Museums dress their visiting robots: a sign, perhaps a scarf. The robot's pole needs shoulders for that.

- The same part must serve left and right. Two of them, one turned half round, meet at the pole.
- Pole: 25 mm, with an 8 mm hole through its front and rear walls at shoulder height. This is the datum.
- Shoulders about 400 wide in all, sloping like a person's, with something to stop a strap sliding off.
- The flat sign sticks to a foam pad on each side, 40 x 14 and 12 thick, centred 120 out and 10 below the datum, and must clear the hub. Both pads need one flat plane, 7.5 ahead of the pole's axis.
- Load 5 N, possibly all on one tip.
- Printer bed 250 mm square; 800 a year.

Two identical arms can clamp each other if each carries half of the hub. This one has a half-round seat for the pole, a clearance hole for an M3 screw 23 to one side and an insert 23 to the other. Turned half round, each screw meets the other arm's insert. A 7.5 mm peg in the seat enters the pole's hole, so the shoulders neither slip nor turn.

The arm is 15 thick and centred on the pole, so front and back both lie 7.5 out and the pads share a plane whichever way it is turned. It reaches 207 out, for 414 across, and a notch before the tip stops a strap.

It is PETG, printed lying flat, so bending runs along the layers. The weakest section is where the lap beside the hub meets the arm, 24.5 deep and cut by the seam from 7.1 thick to 6.5: 5 N x 175 mm on 650 mm³ is 1.35 MPa, so the shoulder's shape sets the size.

CAD program (build123d, mm):

```python
"""Hanger arm."""

from build123d import *

CLEAR = {2: 2.4, 2.5: 2.9, 3: 3.4, 4: 4.5, 5: 5.5, 8: 8.4, 10: 10.5}
CAP_HEAD = {2: 3.8, 2.5: 4.5, 3: 5.5, 4: 7, 5: 8.5}  # ISO 4762
INSERT_L = {2: 4, 2.5: 4, 3: 6, 4: 8, 5: 8}
TUBE_D = 25
TUBE_WALL = 1.5
TUBE_BORE = 25.1
PEG = 7.5
CLAMP_GAP = 0.8
CLAMP_SEAT = 6
HANGER_T, HANGER_HUB, HANGER_LAP, HANGER_SCREW, HANGER_SEAM = 15, (35, 26), 32, 23, 0.6
HANGER_TOP, HANGER_NOTCH = [(32, 12), (88, 8), (161, -3)], [(166, -8), (172, -8), (176, -5)]
HANGER_TIP, HANGER_UNDER = [(192, -10), (207, -21)], [(207, -25), (190, -25), (180, -21), (42, -21), (34, -13), (32, -13)]
Y = Vector(0, 1, 0)
STANDING = (Align.CENTER, Align.CENTER, Align.MIN)


def facing(at, way):
    """A place whose z points that way."""
    return Plane(origin=at, z_dir=way).location


def block(xs, ys, zs, mode=Mode.ADD):
    with Locations((min(xs), min(ys), min(zs))):
        Box(*(abs(b - a) for a, b in (xs, ys, zs)), align=Align.MIN, mode=mode)


def bosses(d, points, way, length, mode=Mode.ADD):
    with Locations(*[facing(p, way) for p in points]):
        Cylinder(d / 2, length, align=STANDING, mode=mode)


def bores(d, points, way, depth, lead_in=0):
    bosses(d, points, way, depth, Mode.SUBTRACT)
    if lead_in:
        with Locations(*[facing(p, way) for p in points]):
            Cone(d / 2 + lead_in, d / 2, lead_in, align=STANDING, mode=Mode.SUBTRACT)


def insert_holes(m, points, way):
    """Seats of heat-set inserts, with room for the melt under them."""
    bores(m + 1, points, way, INSERT_L[m] + 1.5, 0.3)


def screw_holes(m, seats, way, grip, well):
    """Clearance holes that run that way from the seats, and the heads' wells behind them."""
    bores(CLEAR[m], seats, way, grip)
    bores(CAP_HEAD[m] + 0.8, seats, -way, well)


# two of these, one turned half round, clamp each other onto the tube
half = HANGER_HUB[1] / 2
with BuildPart() as arm:
    with BuildSketch(Plane.XZ):
        with BuildLine():
            Spline(*HANGER_TOP)
            Polyline(HANGER_TOP[-1], *HANGER_NOTCH)
            ThreePointArc(HANGER_NOTCH[-1], *HANGER_TIP)
            Polyline(HANGER_TIP[-1], *HANGER_UNDER, HANGER_TOP[0])
        make_face()
    extrude(amount=HANGER_T / 2, both=True)
    Cylinder(HANGER_HUB[0] / 2, HANGER_HUB[1])
    block((0.5 - HANGER_LAP, HANGER_LAP + 1), (-HANGER_T / 2, 0), (-half, HANGER_TOP[0][1] - 0.5))
    block((-99, HANGER_LAP), (-CLAMP_GAP / 2, 99), (-99, 99), Mode.SUBTRACT)
    Cylinder(TUBE_BORE / 2, 99, mode=Mode.SUBTRACT)
    bosses(PEG, [(0, -TUBE_D / 2 - 0.5, 0)], Y, TUBE_WALL + 1)
    screw_holes(3, [(-HANGER_SCREW, -CLAMP_SEAT + 2, 0)], Y, CLAMP_SEAT, HANGER_T)
    insert_holes(3, [(HANGER_SCREW, -CLAMP_GAP / 2, 0)], -Y)
    block((HANGER_LAP, HANGER_LAP + HANGER_SEAM), (-HANGER_T / 2, HANGER_SEAM - HANGER_T / 2), (-99, 99), Mode.SUBTRACT)  # seam between hub and arm

result = arm.part
```
